Each jaw of a crate gripper hangs from two arms that slide sideways under a plate. Design that arm. Datum: the underside of its carriages, and the gripper's centreline.

- Two rail carriages, 44 mm wide and 77.5 mm long, centred 52 and 155 mm out. Between its end caps each has a steel block 50.5 mm long. Each has four M5 threads, 32 mm across the arm by 36 mm along it.
- A vertical post of rectangular tube, 38.1 x 63.5 mm with 2.1 mm walls, has its inner face 201 mm out and its top 45 mm down. Its weld seam may stand inside a narrow wall. Cross holes of 11 mm lie 18 and 62 mm below its top.
- A cross bar butts against the arm's side 160 mm out, with M8 threads 13.5 and 31.5 mm down.
- A jaw blocked right at one post pushes up to 1,750 N sideways on it, 1,190 mm down.
- The posts come in welded frames, not quite true. Washdown; 800 a year.

The hard part is joining a thin steel tube to a sliding arm without trusting a weldment's accuracy. A tongue, 80 mm long, enters the post with 1 mm of play in each direction. Gap-filling epoxy beds it and two M10 bolts cross it, so the frame can be trued before it sets. A 2.5 mm lead-in helps it enter, and 1.5 mm hollows in its narrow faces clear the tube's seam.

At the tongue's root the moment is 1,750 x 1.145 = 2,000 N m, and the 32.9 x 58.3 mm section, less its hollows, sees about 117 MPa. The arm bears more at its outermost carriage screws: there 1,750 x 1.1675 = 2,040 N m bends a section 45 mm deep and, less two 5.5 mm holes, 33.45 mm wide, which sees about 180 MPa. Anodised 6061-T6 yields at 240 MPa or more, so it takes that with a third in hand, and it keeps the moving mass low.

Arm and tongue are milled in one piece from flat bar, 44.45 mm wide, so it covers the carriages' steel blocks. It is 45 mm deep; M5 screws pass right through it, and two 9 mm cross holes take the bar's screws.

The part in CadQuery (millimetres):

```python
"""Jaw bracket."""

import math
import cadquery as cq

CLEAR = {3: 3.4, 4: 4.5, 5: 5.5, 6: 6.6, 8: 9, 10: 11, 12: 13.5, 16: 17.5, 20: 22, 24: 25}


def corners(w, h, centre=(0, 0)):
    return [(centre[0] + i * w / 2, centre[1] + j * h / 2) for i, j in ((1, 1), (-1, 1), (-1, -1), (1, -1))]


CRATE_W = 400
SIDE_PLAY = 1
POST_W = 38.1
POST_D = 63.5
POST_WALL = 2.1
JAW_Y = CRATE_W / 2 + SIDE_PLAY
CARRIAGE_BLOCK = 50.5
CARRIAGE_BOLTS = (32, 36)
CARRIAGE_Y = (52, 155)
BRACKET_W = 44.45
BRACKET_H = 45
TONGUE_LEN = 80
TONGUE_PLAY = 1
TONGUE_LEAD, SEAM_ROOM = 2.5, 1.5  # its lead-in, and the hollow in each narrow face for the tube's seam
SPINE_T = 38.1
HANGER = 38.1
AIR_BODY = 114
AIR_NOSE = 8
HANGER_Y = SPINE_T / 2 + AIR_BODY + AIR_NOSE + HANGER / 2
HANGER_THREADS = [(0, -9), (0, 9)]
CARRIAGE_HOLES = [spot for y in CARRIAGE_Y for spot in corners(*CARRIAGE_BOLTS, (0, y))]
BRACKET_HOLES = [(HANGER_Y + y, z - BRACKET_H / 2) for y, z in HANGER_THREADS]
TONGUE_HOLES = [(JAW_Y + POST_D / 2, -BRACKET_H - down) for down in (18, TONGUE_LEN - 18)]


def tongue(inner):
    """The tongue that enters a post whose inner face lies at that y."""
    wall, hollow, r = POST_WALL + TONGUE_PLAY / 2, 12, 4
    x, y = POST_W / 2 - wall, POST_D / 2 - wall
    # the straight flanks between the corners and the hollow lean by this angle
    across, along = x - r, hollow - SEAM_ROOM + r
    lean = math.atan2(across, along) - math.acos((r + hollow) / math.hypot(across, along))
    bend_x, bend_y = x - r - r * math.sin(lean), y - r + r * math.cos(lean)
    dip_x, dip_y = hollow * math.sin(lean), y - SEAM_ROOM + hollow - hollow * math.cos(lean)
    return (
        cq.Workplane("XY", origin=(0, inner + POST_D / 2, -BRACKET_H))
        .moveTo(x, r - y)
        .lineTo(x, y - r)
        .tangentArcPoint((bend_x, bend_y), relative=False)
        .lineTo(dip_x, dip_y)
        .tangentArcPoint((-dip_x, dip_y), relative=False)
        .lineTo(-bend_x, bend_y)
        .tangentArcPoint((-x, y - r), relative=False)
        .lineTo(-x, r - y)
        .tangentArcPoint((-bend_x, -bend_y), relative=False)
        .lineTo(-dip_x, -dip_y)
        .tangentArcPoint((dip_x, -dip_y), relative=False)
        .lineTo(bend_x, -bend_y)
        .tangentArcPoint((x, r - y), relative=False)
        .close()
        .extrude(-TONGUE_LEN)
        .faces("<Z")
        .edges()
        .chamfer(TONGUE_LEAD)
    )


def bracket(start, inner):
    """An arm along y under z = 0, with a tongue down from its end."""
    side = cq.Workplane("YZ", origin=(BRACKET_W / 2, 0, 0))
    return (
        cq.Workplane("XY", origin=(0, start, -BRACKET_H))
        .box(BRACKET_W, inner + POST_D - start, BRACKET_H, centered=(True, False, False))
        .union(tongue(inner))
        .copyWorkplane(side)
        .pushPoints(TONGUE_HOLES)
        .hole(CLEAR[10])
        .copyWorkplane(cq.Workplane("XY"))
        .pushPoints(CARRIAGE_HOLES)
        .hole(CLEAR[5])
        .copyWorkplane(side)
        .pushPoints(BRACKET_HOLES)
        .hole(CLEAR[8])
    )


result = bracket(CARRIAGE_Y[0] - CARRIAGE_BLOCK / 2 - 3, JAW_Y)
```
